- Joins a drone's propeller motor to the plywood firewall at its tail.
- Datum: the motor shaft's axis.
- Motor: 42 mm in diameter. Its flat base has four M3 threads, 6.5 mm deep, on a 25 mm circle, at 0, 90, 180 and 270°. Midway between them, on a 27 mm circle, are four 7 mm holes through which it draws cooling air.
- Firewall: flat, with four M3 nuts on a 50 mm circle, at 45° to the motor's threads. The screws have heads 5.5 mm across and are driven from behind, past the fitted motor.
- Cooling air comes through the firewall in three 12 mm holes, two level with the axis, 29 mm to each side, and one 27 mm straight above it, and in two 16 mm holes, 36 mm to each side and 21 mm above. It must not be blocked.
- Loads: 32 N thrust, 0.7 N m torque. In a 48 g landing the 0.26 kg motor and propeller pull sideways with 122 N, about 50 mm from the firewall.
- Room: inside a cowl, at least 70 mm across.

The two screw circles are turned 45° to each other, which suggests a disc with four arms. The disc has a 19 mm radius and carries the motor. The arms are 11 mm wide and reach the firewall screws, whose heads clear the motor's side by just over 1 mm. Between the arms the firewall's cooling holes stay open.

The motor's own air holes lie within the disc's radius: a plain disc would cover all four. So it has four 7 mm holes on a 27 mm circle, in line with the arms. They leave 3 mm of metal beside the countersinks. The firewall behind covers them too, and its designer is asked for the same four holes: 7 mm, on a 27 mm circle round the shaft's axis, in line with the M3 nuts. Without them the motor's air stays shut off.

The motor screws go in from the firewall side, so their heads are countersunk and the plate sits flat. It is 5 mm thick: an M3 × 10 screw then enters the motor by 5 of its 6.5 mm.

The landing sets the stress. 122 N at 50 mm is 6.1 N m, which loads an arm with about 86 N, 6 mm out from the disc. On a section of 11 × 5 mm that is 11 MPa. Across an air hole, 11.5 mm from the screw, the disc still has about 20 × 5 mm, which makes 12 MPa. Both are far below what 6061 aluminium bears.

A laser cuts the outline from plate, with 3 mm fillets at the arms; the countersinks are drilled.

The model, in CadQuery:

```python
"""Motor mount."""

import math
import cadquery as cq

MOUNT_T = 5
MOUNT_SINK = 6.8
MOUNT_PCD = 50
MOTOR_PCD = 25
MOTOR_D = 42
AIR_PCD = 27  # the motor's air holes
AIR_D = 7

mount = cq.Workplane("XY").circle(MOTOR_D / 2 - 2).extrude(MOUNT_T)
for turn in (45, 135):
    mount = mount.union(cq.Workplane("XY").slot2D(MOUNT_PCD + 11, 11, turn).extrude(MOUNT_T))

mount = (
    mount.edges("|Z")
    .filter(
        lambda e: abs(math.hypot(e.Center().x, e.Center().y) - MOTOR_D / 2 + 2) < 0.01
        and abs(e.Center().y) > 1
    )
    .fillet(3)
)

mount = (
    mount.faces(">Z").workplane(origin=(0, 0, 0))
    .hole(10)
    .faces(">Z").workplane(origin=(0, 0, 0))
    .polarArray(MOUNT_PCD / 2, 45, 360, 4)
    .hole(3.4)
    .faces(">Z").workplane(origin=(0, 0, 0))
    .polarArray(AIR_PCD / 2, 45, 360, 4)
    .hole(AIR_D)  # the firewall needs the same four
    .faces("<Z").workplane(origin=(0, 0, 0))
    .polarArray(MOTOR_PCD / 2, 0, 360, 4)
    .cskHole(3.4, MOUNT_SINK, 90)
)

result = mount
```
